This part carries the body of a 48 mm tin robot on its two feet. Heights are below the plane where the torso rests; other sizes are from the middle.

- Torso: its front face meets the plane 5.0 mm ahead and leans forward 9.5 degrees going up. Its back is upright, 4.7 mm behind. Two tongues, 2.2 x 0.2 mm, hang down 2.6 mm ahead and behind. From 5.0 mm outward its hems hang 0.5 mm below the plane.
- Feet: tops 14.6 mm down, 0.2 mm thick. Each has a slot 1.0 mm wide and 2.5 mm long front to back, centred 4.8 mm out.
- Leg covers: channels 7.4 mm deep front to back, whose open edges face inward 5.2 mm out. Each edge has tongues, 2.2 x 0.2 mm, at 3.2 and 11.8 mm down.
- Load: 5 N sideways on a foot, 15.85 mm down, without lasting bend.
- Dry rooms; partly in sight.
- 30,000 a year.

The sideways push on a foot governs. A joint at the hip would sit where the moment is greatest, so floor and both leg plates are one strip of DC01, blanked and folded to a U, then tumbled and tinned.

At 0.6 mm thick and 7.6 mm wide, the hip carries 5 x 15.55 / 0.456 = 170 MPa. DC01 often yields near 200 MPa, but a soft coil may do so at 140 MPa, and its hips would stay bent. So the strip must be ordered with a yield point of at least 200 MPa. At 0.5 mm the hip would carry 245 MPa, beyond even that. The notches for the cover's tongues leave 6.7 mm of plate, and the upper pair is stressed about as highly as the hip.

Two lips, 9.6 mm wide, rise from the floor and hold the torso front and back. The front one follows its 9.5 degree lean, and both fit between the hems. Slots of 2.5 x 0.7 mm take the torso's tongues.

Each plate ends in a tab that passes the foot and is folded 97 degrees, past square, so that its tip draws the foot up tight.

The part in CadQuery (millimetres):

```python
"""Leg frame. Origin on top of its floor, front towards -Y; foot_h, leg_tab_z, floor_z and crease_z are heights above the ground."""

from math import radians, tan
import cadquery as cq

tin = 0.2  # coloured shells
frame_t = 0.6  # bare leg frame: 5 N across the feet gives 170 MPa in a hip
frame_r = 0.4  # inside its bends
tab_w = 2.2
tab_play = 0.15  # round a tab in its notch or slot
slot_w = 0.7
slot_r = 0.1
under_lap = 0.9  # flat of a tab under a foot, the floor or the torso top
foot_h = 2.5
leg_inner, leg_outer = 4.6, 7.9  # from the middle of the robot
leg_depth = 7.4
leg_tab_z = (5.3, 13.9)
plate_rim = 0.1  # a leg plate stands this far beyond its shell
floor_z = 17.1  # top of the leg frame's floor
floor_slot_y = 2.6
lip_w, lip_h = 9.6, 0.65
frame_relief = 0.5
ankle_r, ankle_fold = 0.3, 97  # a leg plate's tab is folded past square, so that its tip draws the foot up
back_y = 4.7
crease_y, crease_z = -7.2, 30.2
belly_lean = 9.5
tab_gap = tab_w + 2 * tab_play


def tan_deg(angle):
    return tan(radians(angle))


def belly_y(z):
    return crease_y + (crease_z - z) * tan_deg(belly_lean)


def setback(angle, radius):
    """From a sharp corner to where its round begins."""
    return radius * tan_deg(abs(angle) / 2)


def flange(width, t, angle, radius, length, tip_r):
    """A bend and the flat after it. The sheet lies on XY, runs along x and turns up from x = 0."""
    arm = radius + t
    bend = (
        cq.Workplane("YZ")
        .center(0, t / 2)
        .rect(width, t)
        .revolve(angle, (0, arm - t / 2, 0), (-1, arm - t / 2, 0))
    )
    flat = (
        cq.Workplane("XY")
        .box(length, width, t, centered=(False, True, False))
        .edges("|Z and >X")
        .fillet(tip_r)
        .rotate((0, 0, arm), (0, -1, arm), angle)
    )
    return bend.union(flat)


def tab_r(lap):
    return min(lap - 0.1, tab_w / 2 - 0.1)


leg_plate_w = leg_depth + 2 * plate_rim
leg_plate_h = floor_z - foot_h
floor_half = leg_inner - frame_r
front_lip_y = -belly_y(floor_z) - setback(90 - belly_lean, frame_r)
rear_lip_y = back_y - frame_r
lip_root = leg_plate_w / 2 + frame_relief

# floor and leg plates
frame = (
    cq.Workplane("XY")
    .box(2 * (leg_inner + frame_t), leg_plate_w, leg_plate_h, centered=(True, True, False))
    .translate((0, 0, -leg_plate_h))
    .edges("|Y and >Z")
    .fillet(frame_r + frame_t)
)
inside = (
    cq.Workplane("XY")
    .box(2 * leg_inner, leg_plate_w + 2, leg_plate_h, centered=(True, True, False))
    .translate((0, 0, -leg_plate_h - frame_t))
    .edges("|Y and >Z")
    .fillet(frame_r)
)
frame = frame.cut(inside)

# tabs under the feet
ankle = (
    flange(tab_w, frame_t, ankle_fold, ankle_r, under_lap, tab_r(under_lap))
    .rotate((0, 0, 0), (0, 1, 0), 90)
    .translate((leg_inner, 0, -leg_plate_h))
)
frame = frame.union(ankle).union(ankle.rotate((0, 0, 0), (0, 0, 1), 180))

# front and rear lips
floor = (
    cq.Workplane("XY")
    .box(2 * floor_half - frame_relief, 2 * lip_root, frame_t, centered=(True, True, False))
    .translate((0, 0, -frame_t))
)
front_strip = (
    cq.Workplane("XY")
    .box(lip_w, front_lip_y - lip_root, frame_t, centered=(True, False, False))
    .translate((0, -front_lip_y, -frame_t))
)
front_lip = (
    flange(lip_w, frame_t, 90 - belly_lean, frame_r, lip_h, frame_r)
    .rotate((0, 0, 0), (0, 0, 1), -90)
    .translate((0, -front_lip_y, -frame_t))
)
rear_lip = (
    flange(lip_w, frame_t, 90, frame_r, lip_h, frame_r)
    .rotate((0, 0, 0), (0, 0, 1), 90)
    .translate((0, rear_lip_y, -frame_t))
)
frame = frame.union(floor).union(front_strip).union(front_lip).union(rear_lip)

# slots in the floor
slots = (
    cq.Workplane("XY")
    .rarray(1, 2 * floor_slot_y, 1, 2)
    .rect(tab_gap, slot_w)
    .extrude(-frame_t)
    .edges("|Z")
    .fillet(slot_r)
)

# where tabs pass the edges of the leg plates
notches = (
    cq.Workplane("YZ", origin=(-leg_outer, 0, 0))
    .pushPoints([(way * leg_depth / 2, z - floor_z) for way in (1, -1) for z in leg_tab_z])
    .rect(2 * (tin + tab_play), tab_gap)
    .extrude(2 * leg_outer)
    .edges("|X")
    .fillet(slot_r)
)

result = frame.cut(slots).cut(notches)
```
